- Job: carry the waist drive of a serving robot and pass the upper body's weight into it.
- Measured from the waist axis, with x sideways and y fore and aft.
- The drive comes from below. Its flange is 85 mm across with twelve M4 screws on a 76 mm circle, and its 66 mm motor housing stands up through this part.
- Two upright chest plates lie against it at y ±42, each with holes for M5 screws at x ±52, 5 mm above its underside. Over x ±16 their lower edges stop 1 mm above its underside, so the drive's flange can stand out 0.5 mm beneath them.
- Four M5 cap screws in the part underneath, at x ±36.5 and y ±32, have to be fitted and tightened from above. Their heads are 8.5 mm across.
- A bow puts 80 N m on it about the x axis.
- Dry interior. Yearly need: 20.

The drive needs a true bore and a flat face, and the chest plates need square edges. I start from laser-cut 6061, 10 mm thick, and finish the 66 mm bore and the edges on the mill.

The size follows from the neighbours: 84 mm between the chest plates, and 124 mm wide to leave metal outside the screws at x ±52. Those screws go into M5 threads 14 mm deep in the edges. A bow of 80 N m loads each chest plate with 80 / 0.084 = 950 N, or about 480 N per screw.

Twelve M4 threads run right through the plate, so the drive needs no nuts. Four 10 mm holes let the lower screws and their key pass. They lie outside the drive's 85 mm flange, so the joint can be bolted up with the drive in place.

CAD program (OpenSCAD, mm):

```openscad
// Torso floor.

$fn = 96;
eps = 0.01;

PITCH = 0.8;  // M5
SHIELD_T = 2.5;

// Hip drive
long = 36;
pcd = 76;
bolts = 12;
bolt = 4;
case_d = 66;
flange = 5;
plate = 10;
case_z = -long - SHIELD_T;
seat_z = case_z - flange;

FORK_X = 85;
CHEEK_SCREW = 32;
CHEEK_X = FORK_X + seat_z;  // outer faces of the two upright plates, or cheeks, that the four lower M5 screws hold
TORSO_HALF = 42;
FLOOR_HALF = 62;
FLOOR_SCREW = 52;
ACCESS_D = 10;

// Hole through the plate. The 4 mm ones are drawn at their thread's major diameter and tapped M4; the others are plain.
module drill(d) {
    translate([0, 0, -eps])
        cylinder(d = d, h = plate + 2 * eps);
}

// Blind thread along +z, with the tap drill three pitches deeper.
module tap(d, depth) {
    core = (d - PITCH) / 2;
    end = depth + 3 * PITCH;
    rotate_extrude()
        polygon([
            [0, -eps], [d / 2, -eps], [d / 2, depth],
            [core, depth], [core, end], [0, end + 0.6 * core]
        ]);
}

// Pilot bore and bolt circle for a drive.
module drive_seat() {
    drill(case_d);
    for (k = [0 : bolts - 1])
        rotate([0, 0, k * 360 / bolts])
            translate([pcd / 2, 0, 0])
                drill(bolt);
}

module cheek_feet() {
    for (s = [1, -1], t = [1, -1])
        translate([s * (CHEEK_X - plate / 2), t * CHEEK_SCREW, 0])
            children();
}

difference() {
    translate([-FLOOR_HALF, -TORSO_HALF, 0])
        cube([2 * FLOOR_HALF, 2 * TORSO_HALF, plate]);
    drive_seat();
    cheek_feet() drill(ACCESS_D);
    for (s = [1, -1], x = [-FLOOR_SCREW, FLOOR_SCREW])
        translate([x, s * TORSO_HALF, plate / 2])
            rotate([s * 90, 0, 0])
                tap(5, 14);
}
```
